A small forward lamp on a cave rover has a tubular body that is open at the back. This part closes it.

- Body: 28 mm outside, 24 mm bore, square end face (the datum).
- A cable hole of 4 mm crosses the body's wall, its centre 11 mm inside that face. Leave it free.
- The joint is made once, with sealant, and must keep out dripping water.
- The back gets scraped along rock and caked with mud, so it should shed knocks and wipe clean.
- Five a year.

A plug with a rounded back is a lathe job at five a year. It is turned from 6061 bar, spigot first, then the dome.

The spigot is 23.95 mm across for the 24 mm bore, so it centres the dome and leaves a thin film for the sealant. It is 4 mm long with a tapered end that slides in easily; the cable hole begins 9 mm in, so it stays open.

A 28 mm rim, 2.5 mm thick, stops on the body's end face and continues its outside. Behind it, a 26 mm dome rises to 16 mm with a 12 mm radius, so rock slides off instead of catching an edge. The dome is left solid, which saves boring and leaves no thin wall to dent.

It is polished and chrome-plated, so that mud wipes off. The spigot is masked, because plating would use up its clearance.

The model, in CadQuery:

```python
"""Bullet dome."""

import cadquery as cq

bullet_d = 28
bullet_spigot = 24

rim_radius = 0.8
dome_radius = 12

result = (
    cq.Workplane("XZ")
    .moveTo(0, -4)
    .lineTo(bullet_spigot / 2 - 0.4, -4)
    .lineTo(bullet_spigot / 2 - 0.025, -3.4)
    .lineTo(bullet_spigot / 2 - 0.025, 0)
    .lineTo(bullet_d / 2, 0)
    .lineTo(bullet_d / 2, 2.5 - rim_radius)
    .tangentArcPoint((bullet_d / 2 - rim_radius, 2.5), relative=False)
    .lineTo(bullet_d / 2 - 1, 2.5)
    .lineTo(bullet_d / 2 - 1, 16 - dome_radius)
    .tangentArcPoint((bullet_d / 2 - 1 - dome_radius, 16), relative=False)
    .lineTo(0, 16)
    .close()
    .revolve(360, (0, 0, 0), (0, 1, 0))
)
```
